Several places on a building-kit robot need a cross axle held just outside a face, where the face offers only a pin hole. It is used for the struts of its tanks and for its hose stubs: 240,000 a year.

- Face: a 4.9 mm hole, 7.8 mm deep, with a 6.2 x 0.8 mm counterbore at both ends. At the hose stubs the hole is 7.4 mm deep and its counterbores 0.6 mm.
- Axle: a 4.8 mm cross with 1.85 mm arms, at right angles to the hole, its centre 4 mm outside the face, or 4.3 mm at the hose stubs. An arm points along the hole's axis. The next pieces on the axle lie 4 mm each side of the hole's centre.
- Load: 6 N across the hole's axis at the axle, any way round.
- A child fits and removes both joints by hand.

An eye and a friction pin in one ABS moulding give the right angle directly. The eye is 7.4 mm across and 7.8 mm wide, which leaves 0.3 mm to the face (0.6 at the hose stubs) and 0.1 to the pieces beside it. Its cross hole grips two tips of the axle by 0.04 mm, and the cross stops it from turning.

The pin is 4.94 mm for the 4.9 mm hole. A 1.2 mm slit lets it close, and a 5.2 mm lip that slopes both ways snaps into the far counterbore. The slit stops 0.3 mm short of the collar, so the root stays whole. If the two halves bend separately where it ends, 6 N x 5 mm = 30 N mm on 2.9 mm³ gives 10 MPa.

I turn the slit to open along the eye's axis. Slit and cross hole then both lie in the mould's direction, and a two-plate mould parted through the middle needs no slide.

CAD program (FreeCAD, mm):

```python
"""Pin cross eye. The origin is the eye's middle, with the axle on z; the pin points to +x, and a strut's face lies at x = 4."""

import math
import FreeCAD as App
import Part
from FreeCAD import Vector

GRID = 8  # holes and studs of the common pin-and-beam system
PLAY = 0.1  # off each face
HALF = GRID / 2 - PLAY  # half a beam's thickness
BEAM_R = 3.7
DRAFT = 0.6
LAND = 2.8  # a cross hole grips this far each way from its middle, without draft
GRIP = 0.04  # interference of pins, axles and studs; the system's moulds must hold these sizes to 0.01
CROSS_ROOM = 0.06  # a cross hole grips two opposite tips of its axle, and is so much wider elsewhere
HOLE_D = 4.9
PIN_D = HOLE_D + GRIP
PIN_LIP = 5.2
PIN_COLLAR = 6.0
PIN_SLIT = 1.2
AXLE_D, AXLE_ARM = 4.8, 1.85
X = Vector(1, 0, 0)
Z = Vector(0, 0, 1)


def lean(depth):
    """What the draft takes off over that depth."""
    return depth * math.tan(math.radians(DRAFT))


def turned(profile, axis):
    """A solid of revolution about an axis through the origin, from (x, z) corners."""
    points = [Vector(x, 0, z) for x, z in profile]
    face = Part.Face(Part.makePolygon(points + points[:1]))
    return face.revolve(Vector(0, 0, 0), axis, 360)


def eye(radius=BEAM_R, half=HALF):
    end = radius - lean(half)
    return turned([(0, -half), (end, -half), (radius, 0), (end, half), (0, half)], Z)


def cross(z, grow=0, room=0):
    """The section of the system's cross axle. A hole for it has room everywhere but at the two tips on x."""
    a = (AXLE_ARM + grow + room) / 2
    rx = (AXLE_D + grow) / 2
    ry = (AXLE_D + grow + room) / 2
    x = math.sqrt(rx**2 - a**2)
    y = math.sqrt(ry**2 - a**2)

    def line(start, end):
        return Part.makeLine(Vector(*start, z), Vector(*end, z))

    def arc(start, middle, end):
        return Part.Arc(Vector(*start, z), Vector(*middle, z), Vector(*end, z)).toShape()

    return Part.Wire([
        arc((x, -a), (rx, 0), (x, a)),
        line((x, a), (a, a)),
        line((a, a), (a, y)),
        arc((a, y), (0, ry), (-a, y)),
        line((-a, y), (-a, a)),
        line((-a, a), (-x, a)),
        arc((-x, a), (-rx, 0), (-x, -a)),
        line((-x, -a), (-a, -a)),
        line((-a, -a), (-a, -y)),
        arc((-a, -y), (0, -ry), (a, -y)),
        line((a, -y), (a, -a)),
        line((a, -a), (x, -a)),
    ])


def cross_hole(half=HALF):
    """Grips a cross axle in its middle, and opens toward both ends."""
    side = [(LAND, -GRIP), (half + PLAY, 0.3 - CROSS_ROOM)]
    stations = [(-z, grow) for z, grow in side[::-1]] + side
    return Part.makeLoft([cross(z, grow, CROSS_ROOM) for z, grow in stations], True, True)


def pin_side(length, diameter=PIN_D):
    """The side of a friction pin from its collar, at z = 0, to the lip at its tip, which slopes both ways so that the pin comes out again."""
    r, tip = diameter / 2, length - PLAY
    return [(PIN_COLLAR / 2, 0.7), (r, 0.7), (r, tip - 0.7), (PIN_LIP / 2, tip - 0.5), (PIN_LIP / 2, tip - 0.4), (r - 0.15, tip)]


def slot(x, width, height, depth):
    """A round-ended bar along x, with its width along y."""
    r = height / 2
    c = width / 2 - r
    wire = Part.Wire([
        Part.makeLine(Vector(x, -c, -r), Vector(x, c, -r)),
        Part.Arc(Vector(x, c, -r), Vector(x, c + r, 0), Vector(x, c, r)).toShape(),
        Part.makeLine(Vector(x, c, r), Vector(x, -c, r)),
        Part.Arc(Vector(x, -c, r), Vector(x, -c - r, 0), Vector(x, -c, -r)).toShape(),
    ])
    return Part.Face(wire).extrude(Vector(depth, 0, 0))


def pin_end(start, length=GRID):
    """A split pin that is moulded on a piece, from x = start outward; its slit is open along z."""
    side = [(0, -1), (PIN_COLLAR / 2, -1), *pin_side(length), (0, length - PLAY)]
    pin = turned([(start + z, r) for r, z in side], X)
    slit = Part.makeBox(length, PIN_SLIT, GRID, Vector(start + 1, -PIN_SLIT / 2, -GRID / 2))
    # Toward the slit, where it can't yield, the lip runs out into the body.
    x = start + length - 1
    around = Part.makeBox(2, GRID, GRID, Vector(x, -GRID / 2, -GRID / 2))
    around = around.cut(slot(x, PIN_LIP + GRIP, PIN_D, 2))
    return pin.cut(slit).cut(around)


stem = pin_end(GRID / 2)
hole = cross_hole()

result = eye().fuse(stem).removeSplitter().cut(hole)
Part.show(result)
```
